Robot fingers bend about a short axle at the knuckle and at the middle joint. One hand has eight of these axles, which makes 3,200 a year.

From the joint's middle outward, on each side:
- 3.6 to 5.8 mm: the inner part, with a bronze bush of 3.00 mm bore.
- 5.9 to 7.3 mm: an aluminium cheek of the outer part, with a 3.00 mm bore whose outer mouth is chamfered by 0.3 mm.
- From 7.3 mm out: a recess 5 mm across. Nothing may stand out more than 9 mm from the middle.

The axle must turn with the cheeks and run only in the bushes. It must also keep the cheeks from spreading. Allow for 200 N across the joint. It goes in from one side after the parts are in place, and must come out for repair.

The cheeks are thin, so the axle has to grip them without a key. I turn it from 303 bar. Under its 4.6 mm head the first 1.3 mm measure 3.02 mm and press into one cheek. The rest is 2.97 mm and runs with 0.03 mm of play in the bushes.

The far end is tapped M2 for a pan-head screw. From the head's seat to its end the axle is 14.55 mm long, 0.05 less than the 14.6 mm over the cheeks. The screw therefore lands on the cheek and clamps it, and both cheeks turn with the axle.

Of the 200 N each side carries 100 N, from cheek to bush over 1.9 mm: 190 N mm. The tapped end is the weak section, with 2.04 mm³, so the stress is 93 MPa. 303 takes that, and it turns cleanly at this size.

The head is 0.9 mm high and so ends 8.2 mm from the middle.

The part in build123d (millimetres):

```python
"""Finger axle. z = 0 is the seat of its head, 7.3 mm from the joint's middle, and z runs to the tapped end."""

from build123d import *

AXLE = 3
PLAY = 0.03
FINGER_SEAT = 7.3
AXLE_GRIP, AXLE_NIP = (AXLE + 0.02, 1.3), 0.05  # an axle is pressed into the cheek under its head, and is so much too short that its screw clamps the other
CUT = Mode.SUBTRACT


def turned(profile, at=(0, 0, 0), way=(0, 0, 1), mode=Mode.ADD):
    """Revolves corners (radius, distance along the way) about a line."""
    plane = Plane(at, z_dir=way)
    face = Face(Wire.make_polygon([plane.from_local_coords((r, 0, h)) for r, h in profile]))
    return revolve(face, Axis(at, way), mode=mode)


THREAD_PITCH = {1.6: 0.35, 2: 0.4, 2.5: 0.45, 3: 0.5}


def tapped(at, way, d, depth):
    """A blind thread, with the core hole that runs on under it."""
    core, end = (d - THREAD_PITCH[d]) / 2, depth + 2 * THREAD_PITCH[d]
    turned([(0, 0), (d / 2, 0), (d / 2, depth), (core, depth), (core, end), (0, end)], at, way, CUT)


def axle_profile(seat):
    (tight, long), r, end = AXLE_GRIP, (AXLE - PLAY) / 2, 2 * seat - AXLE_NIP
    return [(0, -0.9), (2, -0.9), (2.3, -0.6), (2.3, 0), (tight / 2, 0), (tight / 2, long), (r, long + 0.1), (r, end - 0.2), (r - 0.2, end), (0, end)]


seat = FINGER_SEAT

with BuildPart() as pin:
    turned(axle_profile(seat))
    tapped((0, 0, 2 * seat - AXLE_NIP), (0, 0, -1), 2, 4.8)

result = pin.part
```
